One hose brings air to a rehabilitation glove and five tubes take it on to the fingers. Design the junction. The air is at +100 to -30 kPa, 8 L/min in all.

Put the datum at its centre, x forward, y across. Four polyurethane tubes, 6 mm outside and 4 mm inside, leave forward at y -12, -4, 4 and 12. A fifth leaves backward at y 4, and the supply hose, 8 × 5 mm, backward at y -4.5. All lie in one plane. The case around it leaves 11 mm of height, 40 mm across, 17 mm ahead of the datum and 31 mm behind. Ribs in the case press on each tube 7.3 mm from the datum's y axis, and on the hose again at 13.3 mm; there they need a firm, plain stem inside the tube.

A silicone bung with a 4.9 mm stem, 3 mm long, can close one opening at the +y end. It is hidden, and 20,000 are needed a year.

This is a gallery with six tails, injection moulded in PP, which is airtight, cheap and untroubled by sweat.

The barrel is 7.4 mm in diameter and 33 mm long. Its bore is 4.4 mm at the open end, where the bung is squeezed by 0.5 mm, and a 1.8 mm wall closes the other end. Each tube's tail is a 4 mm stem, 8 mm long, with one barb 4.6 mm across. The hose's tail is 5 mm, 14 mm long, with two barbs of 5.8 mm, since it takes the tugs. The barbs begin just beyond the case's ribs, so those press on plain stem.

The hose tail's bore is 3.2 mm: 133 cm³/s through 8 mm² is 17 m/s, whose dynamic pressure of under 0.2 kPa is nothing against 100.

With all tails in one plane the mould parts through them and frees the barbs. Three slides draw the gallery and the two rows of bores.

The model, in build123d:

```python
"""Manifold core."""

import math
from build123d import *

DRAFT = 1
TUBE, HOSE = (6, 4), (8, 5)  # outside and bore
BARB_WALL, BARB_LENGTH, BARB_PITCH = 0.9, 8, 6
SWOLLEN = (6.8, 4.6)  # a tube stretched over a thicker tail, which this part does not have
BARBS = {TUBE: (1, 0.3), SWOLLEN: (1, 0.25), HOSE: (2, 0.4)}  # how many on a tail, and their rise
PORTS = {  # end of the manifold, place across it, tube
    "Index": (1, 12, TUBE), "Middle": (1, 4, TUBE), "Ring": (1, -4, TUBE), "Little": (1, -12, TUBE), "Thumb": (-1, 4, TUBE), "Hose": (-1, -4.5, HOSE),
}
GALLERY_D = 7.4
GALLERY_BORE = 4.4
GALLERY_HALF = 16.5
GALLERY_PLUG = 3


def turned(profile, axis=Axis.Z):
    """A body of revolution about Z or X, from corners (radius, place along the axis)."""
    corners = [(r, 0, s) if axis == Axis.Z else (s, r, 0) for r, s in profile]
    return Solid.revolve(Face(Wire.make_polygon(corners)), 360, axis)


def lean(depth):
    return depth * math.tan(math.radians(DRAFT))


def tail_length(size):
    return BARB_LENGTH + (BARBS[size][0] - 1) * BARB_PITCH


def barb(root, size=TUBE):
    """A tail for the bore of a tube, along X from root."""
    stem, tip, (count, rise) = size[1] / 2, root + tail_length(size), BARBS[size]
    ends, nose = [root + BARB_LENGTH + k * BARB_PITCH for k in range(count)], (TUBE if size == SWOLLEN else size)[1] / 2 - 0.2
    barbs = [corner for end in ends for corner in ((stem, end - 3.5), (stem + rise, end - 3.3), (nose if end == tip else stem, end))]
    return turned([(0, root - 2), (stem, root - 2), *barbs, (0, tip)], Axis.X)


def barb_bore(root, size=TUBE):
    """From the origin to the tail's tip."""
    bore, tip = size[1] / 2 - BARB_WALL, root + tail_length(size)
    return turned([(0, 0), (bore, 0), (bore + lean(tip) / 2, tip), (0, tip)], Axis.X)


def gallery_bore():
    """Along Y, open at +Y."""
    mouth = GALLERY_HALF - GALLERY_PLUG
    return Rot(-90, 0, 0) * turned([(0, 1.8 - GALLERY_HALF), (GALLERY_BORE / 2 - lean(2 * mouth) * 0.6, 1.8 - GALLERY_HALF), (GALLERY_BORE / 2, mouth), (GALLERY_BORE / 2, GALLERY_HALF), (0, GALLERY_HALF)])


def port_place(name):
    end, y, _ = PORTS[name]
    return Pos(0, y, 0) * Rot(0, 0, 90 - 90 * end)


with BuildPart() as core:
    Cylinder(GALLERY_D / 2, 2 * GALLERY_HALF, rotation=(90, 0, 0))
    for name, (_, _, size) in PORTS.items():
        add(port_place(name) * barb(GALLERY_D / 2, size))
    add(gallery_bore(), mode=Mode.SUBTRACT)
    for name, (_, _, size) in PORTS.items():
        add(port_place(name) * barb_bore(GALLERY_D / 2, size), mode=Mode.SUBTRACT)

result = core.part
```
